Two red lamps on a robot's face tell people that the camera is on and that the radio is linked. This part brings their light through the dark band in front of them. The two signs must differ in shape and glow evenly.

Positions are from the ball's centre and the camera's axis, which rises 9°. The band is a wall from radius 45.5 to 47.5 mm. Behind it a black divider ends at radius 44. It has a chamber for each lamp, 6.8 mm wide and 6.2 high, with 0.9 mm between them. The pair is centred 16.5 mm to the robot's right of the axis and 11 mm above it. Openings in the band can only run along a line that falls 18° toward the front.

The face is touched and wiped, so nothing may stand out or be pushed in. 100,000 a year.

For an even glow the material must scatter light, so I choose a diffusing polycarbonate, tinted dark red and injection moulded. A clear piece would show the lamp as a point.

The camera's sign is a rounded square of 6 mm, the radio's a fan of about the same width, 8 mm apart so that each sits before its own chamber. Their sides run along the 18° line, so the piece slides into the band from behind. Parallel sides about 3 mm deep would drag in the mould, so the signs and the flange's edge narrow toward the front by at least 1° a side. Each sign shrinks toward its own middle, so its farther sides and corners slope more, up to about 2°. Over the band's depth 1° is only about 0.05 mm a side. But the band lies at a slant to the line, and the taper starts behind the rearmost edge of the signs, up to 12 mm behind their front. Seen along the line, the signs are therefore 0.1 to 0.3 mm a side smaller at the front, and the gap round them is wider by as much. The 6 mm square comes out about 5.6 mm wide and high. The front follows the 47.5 mm radius and lies flush.

Both signs stand on one flange, 1.1 mm thick, which lies against the inside of the band and takes the glue. It keeps the signs from coming out through the front, and makes one piece to handle in place of two. Against a finger the glue holds. Should it fail, the divider stops the flange, which ends at radius 44.4. That gap is 0.4 mm along the radius, but the piece moves along the 18° line, at a slant to the wall, and so goes in by about 0.55 mm.

The price is a little stray light: some passes along the shared flange into the sign that is off.

CAD program (build123d, mm):

```python
"""Status lens. The origin is the ball's centre; z runs to the front along the 18° line, not along the camera's axis, and x to the robot's left."""

import math
from build123d import *

WALL = 2
BALL_R = 47.5
CENTRE_Z = 39
SPLIT_TILT = 18
FACE_TILT = 9
CENTRE = Vector(0, 0, CENTRE_Z)
SPLIT = Plane(Location(CENTRE, (0, -SPLIT_TILT, 0)))  # its x axis rises 18° toward the rear
FACE = Plane(CENTRE, x_dir=(0, -1, 0), z_dir=Vector(-1, 0, 0).rotate(Axis.Y, FACE_TILT))  # its normal is the camera's axis
FRONT = Plane(CENTRE, x_dir=(0, -1, 0), z_dir=-SPLIT.x_dir)  # its normal is the 18° line, along which the band's openings run
STATUS_AT, STATUS_PITCH, STATUS_SIZE = (-16.5, 11), 8, 6
LENS_FLANGE = 1.1
DRAFT = 1  # degrees a side, at least; signs and flange narrow toward the front
FLANGE_FROM, SIGNS_FROM, TAPER_END = 17, 25, 40  # along z: the tapers start behind the flange's and the signs' rearmost edges, and end ahead of the skin


def on_skin(at, du=0.0, dv=0.0):
    """A point of the face on the ball's skin, as seen along the 18° line."""
    u, v = at[0] + du, at[1] + dv
    return tuple(FRONT.to_local_coords(FACE.from_local_coords((u, v, math.sqrt(BALL_R**2 - u * u - v * v)))))[:2]


def status_outline(grow=0.0):
    """The camera lamp, a rounded square, and the radio lamp, a fan."""
    middle, half = STATUS_PITCH / 2, STATUS_SIZE / 2
    with BuildSketch() as lamps:
        Polygon(*[on_skin(STATUS_AT, middle + u * half, v * half) for u, v in ((-1, -1), (1, -1), (1, 1), (-1, 1))], align=None)
        with BuildLine():
            arc = ThreePointArc(*[on_skin(STATUS_AT, u - middle, v) for u, v in ((half + 0.3, 1.2), (0, 2.6), (-half - 0.3, 1.2))])
            Polyline(arc @ 1, on_skin(STATUS_AT, -middle, -2.4), arc @ 0)
        make_face()
        fillet(lamps.vertices(), 0.5)
        if grow:
            offset(amount=grow)
    return lamps.sketch


def lens_flange(outline):
    box = outline.bounding_box()
    with BuildSketch() as flange:
        with Locations(box.center()):
            RectangleRounded(box.size.X + 2.2, box.size.Y + 1.6, 2)  # at the taper's start; it loses 0.2 to 0.3 mm a side beside the signs
    return flange.sketch


def tapered_sign(sign):
    """A sign that shrinks toward its own middle; the side nearest to the middle has the least draft."""
    middle, rear = sign.center(CenterOf.MASS), sign.outer_wire()
    size = 1 - (TAPER_END - SIGNS_FROM) * math.tan(math.radians(DRAFT)) / rear.distance_to(Vertex(*middle))
    front = rear.scale(size).translate(middle * (1 - size) + Vector(0, 0, TAPER_END))
    return Solid.make_loft([rear.translate(Vector(0, 0, SIGNS_FROM)), front], ruled=True)


outline = status_outline()
flange = lens_flange(status_outline())

with BuildPart() as rim:
    extrude(Pos(0, 0, FLANGE_FROM) * flange, amount=TAPER_END - FLANGE_FROM, dir=(0, 0, 1), taper=DRAFT)
    Sphere(BALL_R - WALL, rotation=(90, 0, 0), mode=Mode.INTERSECT)
with BuildPart() as lens:
    add([tapered_sign(sign) for sign in outline.faces()])
    Sphere(BALL_R, rotation=(90, 0, 0), mode=Mode.INTERSECT)
    add(rim.part)
    Sphere(BALL_R - WALL - LENS_FLANGE, rotation=(90, 0, 0), mode=Mode.SUBTRACT)

result = lens.part
```
